- Holds the torch slides of a welding carriage beyond the left end of its deck.
- Datum: plate surface, midway between the wheels; x travel, y toward the seam, z up, mm.
- Stands on a steel plate with its top at z 88, x from -134, y -38 to 32. Screws: M5 thread at (-114.5, -22); 5.5 mm holes at (-121, 0) and (-121, 22), open from below.
- Carries the cross slide's back at x -124, facing left: four M5 threads at y -6 and 26, z 126 and 150. The slide spans z 116 to 160, y -36 to 56. Its nut, left of x -130.5, reaches down to z 114 and travels from y -29 to 49.
- A spatter cover lies over its top edge at z 175.
- The lowered weaver passes where x is above -113 and y above 18 at foot level, and where y is above 32 below z 115. Beside the bracket its left side ends at x -111 and the screw heads on it at x -113.4; at foot level these heads pass only where y is above 38.
- Load: 5 kg, centred about 45 mm to the right of x -131 and 100 mm toward the seam.
- 1,500 a year.

The shape is one profile along y: a foot, a riser, a step and an upright plate. That suits an extrusion, sawn to 90 mm, with the milling left to the weaver's clearance. Bent sheet would need large radii just where foot and step must be square.

Foot and riser are 6 mm thick, the upright 5. After the relief the riser is still 67 mm wide. There 50 N × 45 mm = 2.25 N m bends it with 2,250 / (67 × 6² / 6) = 5.6 MPa. The 100 mm toward the seam give 5 N m in the riser's own plane, which adds 5,000 / (6 × 67² / 6) = 1.1 MPa. With 6.7 MPa in all, the stress is low.

The step lies under the slide, 1 mm below its nut, and covers the two foot screws at x -121, so those enter from below into M5 threads in the foot. The third is reached from above. The slide's four screws are countersunk into the upright's right face. One corner of the foot is milled off for the weaver.

CAD program (OpenSCAD, mm):

```openscad
/* Slide bracket. */

$fn = 96;

CLEARANCE_HOLE = 5.5;  // M5
COUNTERSINK = 11.2;  // for ISO 10642 heads
TAP_HOLE = 5;
DECK_Z = 80;
EXTENSION_X = -134;
EXTENSION_T = 8;
EXTENSION_NOTCH = [-113, 18];  // in the plate and in the bracket's foot: the lowered weaver passes here
BRACKET_TOP_SCREW = [-114.5, -22];
BRACKET_UNDER_SCREWS = [[-121, 0], [-121, 22]];
CROSS_AT = [-124, 10, 138];  // middle of the cross base's back
SLIDE_TRAVEL = 50;
CHEEK_T = 7;
NUT_L = 28;
SLIDE_IN = (SLIDE_TRAVEL + NUT_L) / 2;
SLIDE_OUT = SLIDE_IN + CHEEK_T;
BASE_HOLES = [-16, 16];
BASE_HOLE_SPAN = 12;
BRACKET_TOP = 175;
BRACKET_T = 5;
BRACKET_WEB = 6;
BRACKET_JOG = 113;
BRACKET_FOOT = [-109, 32];

FOOT_Z = DECK_Z + EXTENSION_T;
BRACKET_Y = [CROSS_AT[1] - SLIDE_OUT + 1, CROSS_AT[1] + SLIDE_OUT - 1];

eps = 0.01;

function xy(p) = [p[0], p[1]];
function unit(v) = v / norm(v);

// The arc that rounds the square corner p between its neighbours.
function corner(before, p, after, r) =
    let (a = unit(xy(before) - xy(p)), b = unit(xy(after) - xy(p)), steps = $fn / 4)
    [for (i = [0:steps])
        let (t = 90 * i / steps)
        xy(p) + r * (a * (1 - sin(t)) + b * (1 - cos(t)))];

// A polygon with square corners; a third number rounds that corner.
module outline(points) {
    n = len(points);
    polygon([for (i = [0:n - 1])
        let (p = points[i])
        each len(p) > 2
            ? corner(points[(i + n - 1) % n], p, points[(i + 1) % n], p[2])
            : [p]]);
}

// Extrudes a sketch drawn in y and z.
module along_x(x0, x1) {
    translate([x0, 0, 0]) rotate([90, 0, 90]) linear_extrude(x1 - x0) children();
}

// Extrudes a sketch drawn in x and z.
module along_y(y0, y1) {
    translate([0, y1, 0]) rotate([90, 0, 0]) linear_extrude(y1 - y0) children();
}

// A countersunk hole down from z = 0.
module countersunk(depth) {
    head = COUNTERSINK / 2;
    hole = CLEARANCE_HOLE / 2;
    translate([0, 0, -depth - eps]) cylinder(h = depth + eps, r = hole);
    translate([0, 0, hole - head]) cylinder(h = head - hole + eps, r1 = hole, r2 = head + eps);
}

// A hole up through the foot.
module foot_hole(p, d) {
    translate([p[0], p[1], FOOT_Z - eps]) cylinder(h = BRACKET_WEB + 2 * eps, d = d);
}

module bracket_section() {
    x = CROSS_AT[0];
    left = EXTENSION_X;
    t = BRACKET_WEB;
    outline([
        [left, FOOT_Z],
        [BRACKET_FOOT[0], FOOT_Z],
        [BRACKET_FOOT[0], FOOT_Z + t],
        [left + t, FOOT_Z + t, 2],
        [left + t, BRACKET_JOG - t, 2],
        [x + BRACKET_T, BRACKET_JOG - t, 2],
        [x + BRACKET_T, BRACKET_TOP],
        [x, BRACKET_TOP],
        [x, BRACKET_JOG, 1],
        [left, BRACKET_JOG, 2]
    ]);
}

module bracket_relief() {
    outline([
        [BRACKET_FOOT[1], FOOT_Z - 5],
        [70, FOOT_Z - 5],
        [70, BRACKET_JOG + 2],
        [BRACKET_FOOT[1], BRACKET_JOG + 2, 10]
    ]);
}

module bracket() {
    difference() {
        along_y(BRACKET_Y[0], BRACKET_Y[1]) bracket_section();
        along_x(-140, -100) bracket_relief();
        translate([EXTENSION_NOTCH[0], EXTENSION_NOTCH[1], FOOT_Z - eps])
            cube([-100 - EXTENSION_NOTCH[0], 70 - EXTENSION_NOTCH[1], BRACKET_WEB + 2 * eps]);
        for (y = BASE_HOLES, s = [-1, 1])
            translate(CROSS_AT + [BRACKET_T, y, s * BASE_HOLE_SPAN])
                rotate([0, 90, 0]) countersunk(BRACKET_T);
        foot_hole(BRACKET_TOP_SCREW, CLEARANCE_HOLE);
        for (p = BRACKET_UNDER_SCREWS) foot_hole(p, TAP_HOLE);
    }
}

bracket();
```
